This part is the open trough of an upright cable duct. Heights are from its back's outer face; lengthwise positions from mid-length.

- Hold 48 cables of 7.5 mm, half full at most, below 54 mm height. Let cables up to 9 mm leave sideways, still plugged in, through both walls, within 20 mm of any point over 711 mm.
- Cover: 852 mm long, ends flush. Each side has a rigid inward catch, radius 2 mm, centred 46.95 mm from the middle plane at height 62.3 mm. Below it a lip slopes outward, 35° off upright. Hook at least 0.8 mm over the catch, yet spring past it. Press on the cover, so that it does not slide down.
- Clear the cover's 0.8 mm pips at ±10.4 mm, height 57.7 mm.
- Two M4 hangers on the centre line at ±311.15 mm, carrying 91 N lengthwise.
- Four M5 screws at ±371.5 mm, 22.2 mm either side of centre.
- An M4 bonding lead.
- M4 side fixings, six a wall, at ±171, ±311.15 and ±401.65 mm, height 15 mm.
- At most 1.55 kg; 4,000 a year.

The walls must be both cable comb and spring, so I fold the whole trough from one sheet of 1 mm DC01 steel, turret punched and powder coated. It weighs about 1.35 kg; 1.2 mm sheet would make it 1.6 kg, over the limit.

Inside it is 98 mm wide, which leaves 48 cables at 41% fill. Thirty open slots a wall, 11 mm wide at 27.7 mm pitch, put an outlet within 13.9 mm. They stop 25 mm above the back, so an unbroken strip stiffens each corner.

Each finger leans inward at 35° to lie flat against the cover's lip, then flares outward by 20° for 4 mm. Its tip hooks 1.0 mm over the catch. Chamfers of 2 mm take off the tip's corners. A finger is centred at mid-length, so the pips fall in the slots beside it.

Folded upright, the walls would only touch the cover and not grip it. So each free wall is folded 0.5° open, about 0.5 mm at the catch, to press on the cover and, with its pips, keep it from sliding down. The model shows the walls free; the cover pushes them upright, where the sizes above hold.

Two extra 4.5 mm holes near the ends take the bonding lead. Powder insulates, and with lug and screw heads on it the trough would not be earthed. So before coating, 12 mm pads are masked on the inside round these two holes and the four M5 holes; the model gives them in a comment. The price of thin sheet is that about 11 N outward on one tip can reach yield.

The model, in FreeCAD:

```python
"""Channel. Origin: the middle of the back's outer face."""

import FreeCAD as App
import Part
from FreeCAD import Vector
from math import cos, radians, sin, tan

LENGTH, WIDTH, HEIGHT = 852, 100, 73
SHEET, BEND_R = 1, 1
SHOULDER, CATCH = 5, 5
LEAD = 35
SLOTS, SLOT_PITCH, SLOT_W, SLOT_FLOOR = 30, 27.7, 11, 25
TIP, TIP_CHAMFER = 4, 2  # length of the flank that hooks 1 over the cover's catch; its corners
HOOK = 20  # degrees that the tip flares: so slight that a skirt peels out with under 20 N
SPLAY = 0.5  # degrees that each free wall stands open, to press on the cover
END_SLOT_X = (SLOTS - 1) * SLOT_PITCH / 2
M4_CLEAR, M5_CLEAR = 4.5, 5.5
RACK_U, U_OUTER_HOLES = 44.45, 31.75  # EIA-310: one unit, and from its first hole to its third
BUTTON_X = 14 * RACK_U / 2  # for rack keyholes 14 U apart
WALL_HOLE_XS, WALL_HOLE_Z = (171, BUTTON_X, END_SLOT_X), 15
RACK_HOLE_X, RACK_HOLE_Y = (16 * RACK_U + U_OUTER_HOLES) / 2, RACK_U / 2


def on_lip(along, inward=0):
    """The (y, z) so far down the cover's lip from the catch's corner, and so far inside the lip's middle line.

    Here z counts from the cover's outer face, which lies HEIGHT above the origin.
    """
    s, c = sin(radians(LEAD)), cos(radians(LEAD))
    return CATCH_Y + along * s - inward * c, -CATCH_DROP - along * c - inward * s


def splayed(y, z):
    """Where a point of the upright wall stands when the wall is free: turned outward about its foot."""
    s, c = sin(radians(SPLAY)), cos(radians(SPLAY))
    out, up = y - WALL_Y, z - SHEET / 2
    return WALL_Y + out * c + up * s, SHEET / 2 + up * c - out * s


WALL_Y, RIDGE_Y, MID_R = (WIDTH - SHEET) / 2, WIDTH / 2, BEND_R + SHEET / 2
CATCH_Y, CATCH_DROP = RIDGE_Y - CATCH, SHEET / 2 + SHOULDER + CATCH
SEAT = MID_R * tan(radians(LEAD + 45) / 2) - (MID_R + SHEET) * tan(radians(LEAD + HOOK) / 2)
GROOVE_Y, GROOVE_Z = on_lip(SEAT, SHEET)[0], HEIGHT + on_lip(SEAT, SHEET)[1]
KNEE_Z = GROOVE_Z - (WALL_Y - GROOVE_Y) / tan(radians(LEAD))
UPRIGHT_LINE = [(WALL_Y, SHEET / 2), (WALL_Y, KNEE_Z), (GROOVE_Y, GROOVE_Z),
                (GROOVE_Y + TIP * sin(radians(HOOK)), GROOVE_Z + TIP * cos(radians(HOOK)))]  # with the cover on
CHANNEL_LINE = [splayed(y, z) for y, z in UPRIGHT_LINE]
# degrees outward from upright, before and after each point
CHANNEL_TILTS = (90, SPLAY, SPLAY - LEAD, SPLAY + HOOK, SPLAY + HOOK)
SIDES = (-1, 1)
# Earth pads: 12 mm, masked from the powder on the inside, round the earth holes and the M5 holes
EARTH_HOLES = [(s * END_SLOT_X, 0) for s in SIDES]
BACK_M4_HOLES = [(s * BUTTON_X, 0) for s in SIDES] + EARTH_HOLES
BACK_M5_HOLES = [(s * RACK_HOLE_X, t * RACK_HOLE_Y) for s in SIDES for t in SIDES]
WALL_HOLES = [(s * x, WALL_HOLE_Z) for s in SIDES for x in WALL_HOLE_XS]


def skin(offset):
    """The sharp corners of the sheet's face that lies so far outside the middle line."""
    points = []
    for (y, z), a, b in zip(CHANNEL_LINE, CHANNEL_TILTS, CHANNEL_TILTS[1:]):
        mitre = offset / cos(radians(a - b) / 2)
        middle = radians(a + b) / 2
        points.append((y + mitre * cos(middle), z - mitre * sin(middle)))
    return points


def edges_at(shape, points):
    """The shape's edges that have their middle at one of these (y, z), on either side."""
    return [
        e for e in shape.Edges
        if any(abs(abs(e.CenterOfMass.y) - y) < 0.01 and abs(e.CenterOfMass.z - z) < 0.01 for y, z in points)
    ]


outer, inner = skin(SHEET / 2), skin(-SHEET / 2)
half = outer + inner[::-1]
outline = half + [(-y, z) for y, z in reversed(half)]

profile = Part.makePolygon([Vector(-LENGTH / 2, y, z) for y, z in outline + outline[:1]])
channel = Part.Face(profile).extrude(Vector(LENGTH, 0, 0))
channel = channel.makeFillet(BEND_R, edges_at(channel, [inner[0], inner[1], outer[2]]))
channel = channel.makeFillet(BEND_R + SHEET, edges_at(channel, [outer[0], outer[1], inner[2]]))

# cable slots, open at the top
top_left = Vector(-SLOT_W / 2, -WIDTH, SLOT_FLOOR + HEIGHT)
top_right = Vector(SLOT_W / 2, -WIDTH, SLOT_FLOOR + HEIGHT)
low_left = Vector(-SLOT_W / 2, -WIDTH, SLOT_FLOOR + SLOT_W / 2)
low_right = Vector(SLOT_W / 2, -WIDTH, SLOT_FLOOR + SLOT_W / 2)
slot_wire = Part.Wire([
    Part.LineSegment(top_left, low_left).toShape(),
    Part.Arc(low_left, Vector(0, -WIDTH, SLOT_FLOOR), low_right).toShape(),
    Part.LineSegment(low_right, top_right).toShape(),
    Part.LineSegment(top_right, top_left).toShape(),
])
slot = Part.Face(slot_wire).extrude(Vector(0, 2 * WIDTH, 0))
slots = [slot.translated(Vector(i * SLOT_PITCH - END_SLOT_X, 0, 0)) for i in range(SLOTS)]
channel = channel.cut(slots)
channel = channel.makeChamfer(TIP_CHAMFER, edges_at(channel, [CHANNEL_LINE[-1]]))

# side fixing holes
wall_holes = [
    Part.makeCylinder(M4_CLEAR / 2, 2 * WIDTH, Vector(x, -WIDTH, z), Vector(0, 1, 0)) for x, z in WALL_HOLES
]
back_m4_holes = [Part.makeCylinder(M4_CLEAR / 2, 2 * SHEET, Vector(x, y, -SHEET / 2)) for x, y in BACK_M4_HOLES]
back_m5_holes = [Part.makeCylinder(M5_CLEAR / 2, 2 * SHEET, Vector(x, y, -SHEET / 2)) for x, y in BACK_M5_HOLES]

result = channel.cut(wall_holes + back_m4_holes + back_m5_holes)
Part.show(result)
```
